A lab table stands on four square legs. On each side, one low rail ties the front leg to the rear leg and makes a rigid side frame. We need that rail.

- The legs are 50 x 50 x 4 mm S235 tube, bought in long bars. Their facing sides are 500 mm apart.
- The rail's centre line is 190 mm above the floor and in line with the leg centres.
- It is joined permanently to both legs, and the frame is then oven-coated as one piece.
- Sooner or later someone of 80 kg stands on it, so it must bear 785 N at mid-length without bending for good.
- It is used indoors at 10 to 40 °C, and spills are wiped off.
- Quantity: 300 a year.

The rail has to close a 500 mm gap between two legs and carry a standing person. I saw it square from the legs' own 50 x 50 x 4 mm S235 tube, 500 mm long, so one stock bar serves both and the ends weld straight to the legs.

Taken as a beam on two supports, it sees 785 x 500 / 4 = 98,000 N·mm. At mid-length, where a vent hole weakens it, the section modulus is about 9,100 mm³. That gives 11 MPa against a yield of 235, so strength doesn't call for a heavier tube.

The legs close both ends. Air heated inside would blow out through the last of the weld and swell again in the coating oven. A 5 mm hole in the middle of the underside lets it out. It faces down, so a spill can't run in.

The model, in build123d:

```python
"""Side rail, drawn along x with z up. The origin is the middle of its centre line, 190 above the floor."""

from build123d import *

TUBE, TUBE_WALL, TUBE_R = 50, 4, 6
LEG_Y = 275
VENT_D = 5
SIDE_RAIL_L = 2 * LEG_Y - TUBE
UP = (Align.CENTER, Align.CENTER, Align.MIN)


def boss(d, z0, z1, mode=Mode.ADD):
    """A cylinder on the z axis of the current places, between two heights."""
    with Locations((0, 0, min(z0, z1))):
        Cylinder(d / 2, abs(z1 - z0), align=UP, mode=mode)


def bore(d, z0, z1):
    boss(d, z0, z1, Mode.SUBTRACT)


def hollow_section(w, h, wall, r):
    RectangleRounded(w, h, r)
    RectangleRounded(w - 2 * wall, h - 2 * wall, r - wall, mode=Mode.SUBTRACT)


with BuildPart() as rail:
    with BuildSketch(Plane.YZ):
        hollow_section(TUBE, TUBE, TUBE_WALL, TUBE_R)
    extrude(amount=SIDE_RAIL_L / 2, both=True)
    bore(VENT_D, 0, -TUBE)

result = rail.part
```
